Outside each track of a toy robot, a bar should tie the ends of the two axles together, so that neither bends when a child grabs a wheel or the belt pulls. Distances are outward from the robot's middle plane.

The axles are 124.5 mm apart. On each sits a cap with a round shank from 82 to 90.2 mm, tapering from 6.64 mm at its inner end to 6.8 mm, under a 9 mm head. The front cap stands still and should be held; the rear one turns at 56 rpm. The wheel hubs end at 81.5 mm. The wheels are dished: within 21 mm of an axle nothing else stands further out than the hub, but rims and belt reach 92 mm. Keep inside 105 mm. The belt pulls with 10 N at stall. It is in full view, on a toy that gets dropped. 200,000 a year.

The caps sit deep in the dishes while the belt stands 10 mm further out, so a straight bar can't do it. The brace starts in each dish, cranks outward between about 10 and 22 mm from the axle, and crosses the belt with its back at 93.6 mm, 1.6 mm clear. Its face lies at 98 mm.

ABS takes knocks and gives a clean visible face. The part is moulded with the pull outward, parted along its cranked back.

It is 21 mm high and 4.4 mm thick. Pockets in the face leave a 1.6 mm floor between edge ribs, so the bar stays stiff without thick plastic that would sink. Crossed ribs fill the middle pocket as a truss. They stand 2.5 mm high and would drag in the mould without draft, so they have 1° a side. The 12 mm disc at the pocket's centre would be 3.4 mm thick with the floor if it were solid, and would sink. It is cored from behind, 8 mm wide and 1.8 mm deep, which leaves 1.6 mm.

The eyes are 8 mm deep and tapered like the shanks. The front one is 0.08 mm tight and grips its cap; the rear one is 0.2 mm loose and lets its cap turn. Each eye also has a slot and four small holes round it.

The part in build123d (millimetres):

```python
"""Brace."""

from math import atan2, cos, degrees, radians, sin, tan
from build123d import *

DRAFT = 1
RIB_DRAFT = 0.6
PLAY = 0.2
PRESS = 0.08
LEAD_IN = 0.4
AXLE_SPAN = 124.5
AXLE_END = 90
BRACE_H, BRACE_IN, BRACE_OUT, BRACE_T, BRACE_CRANK = 21, 82, 98, 4.4, (11, 24)
RETAINER_SHANK = 6.8


def spot(axis, u, v, level):
    return Vector(*{"x": (level, u, v), "y": (u, level, v), "z": (u, v, level)}[axis])


def polar(centre, radius, angle):
    return centre[0] + radius * cos(radians(angle)), centre[1] + radius * sin(radians(angle))


def slope(length, angle=DRAFT):
    return abs(length) * tan(radians(angle))


def rect(u0, u1, v0, v1, radius=0):
    return [(u0, v0, radius), (u1, v0, radius), (u1, v1, radius), (u0, v1, radius)]


def strip(start, end, width, radius=0):
    angle = degrees(atan2(end[1] - start[1], end[0] - start[0]))
    return [(*polar(point, width / 2, angle + side), radius) for point, side in ((start, -90), (end, -90), (end, 90), (start, 90))]


def outline(axis, corners, level, inset=0):
    """The closed wire, with its sides moved in by inset: one number, or one for each side."""
    count = len(corners)
    points = [Vector(*corner[:2]) for corner in corners]
    insets = inset if isinstance(inset, (list, tuple)) else [inset] * count
    ways = [(points[(k + 1) % count] - points[k]).normalized() for k in range(count)]
    hand = 1 if sum(points[k - 1].cross(points[k]).Z for k in range(count)) > 0 else -1
    at = lambda point: spot(axis, point.X, point.Y, level)
    turns = []
    for k, corner in enumerate(corners):
        before, after = ways[k - 1], ways[k]
        bend = before.cross(after).Z * hand
        straight = Vector(-after.Y, after.X) * hand * insets[k]
        point = points[k] + ((after * insets[k - 1] - before * insets[k]) / bend if abs(bend) > 1e-6 else straight)
        if len(corner) < 3 or not corner[2]:
            turns.append([at(point)])
            continue
        radius = max(corner[2] - min(insets[k - 1], insets[k]) * (1 if bend > 0 else -1), 0.3)
        half = radians(before.get_angle(after)) / 2
        crown = point + (after - before).normalized() * radius * (1 / cos(half) - 1)
        turns.append([at(point - before * radius * tan(half)), at(crown), at(point + after * radius * tan(half))])
    edges = []
    for turn, following in zip(turns, turns[1:] + turns[:1]):
        edges += [Edge.make_three_point_arc(*turn)] if len(turn) == 3 else []
        edges.append(Edge.make_line(turn[-1], following[0]))
    return Wire(edges)


def stepped(axis, corners, *levels):
    """A ruled loft of one outline through levels (place on the axis, inset)."""
    return Solid.make_loft([outline(axis, corners, level, inset) for level, inset in levels], ruled=True)


def pad(axis, corners, start, end, draft=DRAFT, inset=0, edge=0):
    """An extrusion that narrows by its draft from start to end, where its edge may be broken."""
    taper = inset + slope(end - start, draft)
    if not draft and not edge:
        return Solid.extrude(Face(outline(axis, corners, start, inset)), spot(axis, 0, 0, end - start))
    if not edge:
        return stepped(axis, corners, (start, inset), (end, taper))
    return stepped(axis, corners, (start, inset), (end - edge * (1 if end > start else -1), taper), (end, taper + edge))


def turned(axis, at, *steps):
    """A revolved form through steps (place on the axis, diameter)."""
    u, v = at
    points = [spot(axis, u, v, steps[0][0]), *(spot(axis, u + d / 2, v, level) for level, d in steps), spot(axis, u, v, steps[-1][0])]
    return Solid.revolve(Face(Wire.make_polygon(points)), 360, Axis(spot(axis, u, v, 0), spot(axis, 0, 0, 1)))


def peg(axis, at, d, root, tip, draft=DRAFT, edge=0):
    """A round boss, or the core pin of a hole: d at its tip, wider at its root."""
    way = 1 if tip > root else -1
    end = [(tip - way * edge, d), (tip, d - 2 * edge)] if edge else [(tip, d)]
    return turned(axis, at, (root, d + 2 * slope(tip - root, draft)), *end)


def bore(axis, at, d, mouth, floor, lead=LEAD_IN, draft=0):
    """A hole with a lead-in at its mouth."""
    way = 1 if floor > mouth else -1
    return turned(axis, at, (mouth, d + 2 * lead), (mouth + way * lead, d), (floor, d - 2 * slope(floor - mouth, draft)))


def socket(axis, at, d, mouth, floor):
    return bore(axis, at, d, mouth, floor, draft=RIB_DRAFT)


CUT = Mode.SUBTRACT


def cranked(depth, behind=True):
    """All that lies behind, or before, a surface at that depth under the brace's face."""
    start, end = BRACE_CRANK
    low, top, shift = BRACE_IN + BRACE_T - depth, BRACE_OUT - depth, 0.55 * depth
    side = [(low, -40), (low, start + shift, 2 + depth), (top, end - 6 + shift, 7 - depth)]
    far = BRACE_IN - 30 if behind else BRACE_OUT + 30
    return pad("z", [(far, -40), *side, *((x, AXLE_SPAN - y, *r) for x, y, *r in side[::-1]), (far, AXLE_SPAN + 40)], -40, 40, 0)


start, end = BRACE_CRANK
middle, high = AXLE_SPAN / 2, BRACE_H / 2
shape = rect(-10, AXLE_SPAN + 10, -high - 0.3, high + 0.3, 8)
lanes = [rect(y0, y1, z0, z1) for y0, y1 in ((start - 1, end + 2), (AXLE_SPAN - end - 2, AXLE_SPAN - start + 1)) for z0, z1 in ((-9, -4.6), (-3.2, 3.2), (4.6, 9))]
ends = [rect(-8.3, start - 2.4, -9, 9, 4), rect(AXLE_SPAN - start + 2.4, AXLE_SPAN + 8.3, -9, 9, 4), rect(end + 3.4, AXLE_SPAN - end - 3.4, -9, 9)]
bay = middle - end - 3.4
with BuildPart() as brace:
    add(pad("x", shape, BRACE_IN, BRACE_OUT + 1) & cranked(0))
    add(cranked(BRACE_T), mode=CUT)
    add([pad("x", pocket, BRACE_OUT + 1, BRACE_IN) & cranked(BRACE_T - 1.6, False) for pocket in lanes + ends], mode=CUT)
    truss = [((middle + way * bay, side * 9.3), (middle, -side * 9.3)) for way in (1, -1) for side in (1, -1)]
    add([pad("x", strip(a, b, 1.3), BRACE_OUT - 3.2, BRACE_OUT - 0.3) for a, b in truss])
    add(turned("x", (middle, 0), (BRACE_OUT - 3.2, 12), (BRACE_OUT - 1.6, 11), (BRACE_OUT - 1, 7)))
    add(peg("x", (middle, 0), 8, BRACE_OUT - BRACE_T - 1, BRACE_OUT - 2.6), mode=CUT)  # cores the disc from behind, so that it doesn't sink
    for y, way, play in ((0, -1, -PRESS), (AXLE_SPAN, 1, PLAY)):  # the front eye's taper grips its retainer, the rear one lets it turn
        add(peg("x", (y, 0), RETAINER_SHANK + 4, BRACE_IN + 1, AXLE_END, 4))
        add(socket("x", (y, 0), RETAINER_SHANK + play, AXLE_END, BRACE_IN), mode=CUT)
        add(pad("x", rect(y, y + way * 7, -1.4, 1.4), AXLE_END, BRACE_IN + 3), mode=CUT)
        add([peg("x", polar((y, 0), 8, 45 + 90 * k), 1.6, AXLE_END, BRACE_IN - 1, 0) for k in range(4)], mode=CUT)

result = brace.part
```
